Each drive wheel of a 22 kg indoor robot is a hub motor on a carrier that slides up and down. Design the carrier.

- Datum: the wheel's axis and the motor's mounting face. Inboard is away from the wheel.
- Motor: 16 mm spigot, four M6 threads on a 36 mm circle at 45 degrees, screwed from inboard.
- Guides: two upright 10 mm pillars, 18 mm inboard and 42 mm to each side of the axis. Plastic bushes, 12 mm outside with 1 mm flanges, run on them with 0.06 mm play.
- Travel: 8 mm each way. The chassis plate, 49.5 mm below the axis, is the lower stop.
- Springs on the pillars need 53 mm under a deck that is 93.5 mm above the axis.
- Two flat bars tie this carrier to the opposite one. They lie 84 mm to each side of the axis, with M5 screws 18 mm inboard, 12 mm above and below the axis.
- Load: 260 N up at the tyre, 31 mm outboard; 10 N m of drive torque.
- 3,000 a year.

The pillars need guides as far apart in height as the room allows, the motor needs an upright face, and the bars need side faces. One cross-shaped blank of 3 mm S235 gives all of these, with four flanges bent inboard.

The upper and lower flanges are 80 mm apart outside. With the bush flanges and the 8 mm of travel downward, that uses the whole 90 mm between the lower stop and the springs. Their 12 mm bush holes are reamed after bending, because two holes that are out of line would bind on the pillar at 0.06 mm play.

The side flanges are 40 mm high and take M5 clinch nuts in 6.4 mm holes, so the bars are screwed on from outside.

The wheel load makes 260 x 31 = 8 N m. Where the web is 112 mm wide, that is about 48 MPa even if one side takes it all. The spigot has a 16.2 mm hole, which centres the motor. Zinc plating leaves the reamed holes masked.

CAD program (CadQuery, mm):

```python
"""Wheel carrier."""

import cadquery as cq

CLEAR = {2.2: 2.6, 2.9: 3.4, 3: 3.4, 3.5: 4, 4: 4.5, 5: 5.5, 6: 6.6, 8: 9}  # clearance holes by screw
CLINCH = {3: (4.2, 6.3, 1.5), 4: (5.4, 7.9, 2), 5: (6.4, 8.7, 2)}  # self-clinching nuts: hole, body, height
SIDES = (-1, 1)  # the two signs, for whatever lies to each side of a middle
STEEL = 3
WHEEL_D = 165
AXLE_Z = WHEEL_D / 2
HUB_FACE_X = 124
HUB_PCD = 36
HUB_SPIGOT = 16
ROD_X = 106
ROD_Y = 42
CARRIER_Z, CARRIER_H, CARRIER_W, CARRIER_REACH = 42, 80, 112, 30
AXLE_BAR_Y, AXLE_BAR_H, AXLE_BAR_PITCH = 84, 40, 24  # two bars make one axle of the carriers, so that the body can't roll on its springs
BUSH_OD = 12


def bent(height, width):
    """A strip bent to a channel that opens toward -x, its width along y, centred on the x axis."""
    h = height / 2
    outer = 2 * STEEL  # the bend's outer radius; the inner one is STEEL
    return (
        cq.Workplane("XZ")
        .moveTo(-CARRIER_REACH, -h)
        .lineTo(-outer, -h)
        .tangentArcPoint((0, outer - h), relative=False)
        .lineTo(0, h - outer)
        .tangentArcPoint((-outer, h), relative=False)
        .lineTo(-CARRIER_REACH, h)
        .lineTo(-CARRIER_REACH, h - STEEL)
        .lineTo(-outer, h - STEEL)
        .tangentArcPoint((-STEEL, h - outer), relative=False)
        .lineTo(-STEEL, outer - h)
        .tangentArcPoint((-outer, STEEL - h), relative=False)
        .lineTo(-CARRIER_REACH, STEEL - h)
        .close()
        .extrude(width / 2, both=True)
    )


low = CARRIER_Z - AXLE_Z
carrier = bent(CARRIER_H, CARRIER_W).translate((0, 0, low + CARRIER_H / 2))
carrier = carrier.union(bent(2 * AXLE_BAR_Y, AXLE_BAR_H).rotate((0, 0, 0), (1, 0, 0), 90))

bushes = (
    cq.Workplane("XY")
    .pushPoints([(ROD_X - HUB_FACE_X, s * ROD_Y) for s in SIDES])
    .circle(BUSH_OD / 2)
    .extrude(CARRIER_H, both=True)
)
axle_bar_nuts = (
    cq.Workplane("XZ")
    .pushPoints([(ROD_X - HUB_FACE_X, s * AXLE_BAR_PITCH / 2) for s in SIDES])
    .circle(CLINCH[5][0] / 2)
    .extrude(CARRIER_W, both=True)
)
spigot = cq.Workplane("YZ").circle(HUB_SPIGOT / 2 + 0.1).extrude(CARRIER_REACH, both=True)
hub_screws = (
    cq.Workplane("YZ")
    .polarArray(HUB_PCD / 2, 45, 360, 4)
    .circle(CLEAR[6] / 2)
    .extrude(CARRIER_REACH, both=True)
)

result = carrier.cut(bushes).cut(axle_bar_nuts).cut(spigot).cut(hub_screws)
```
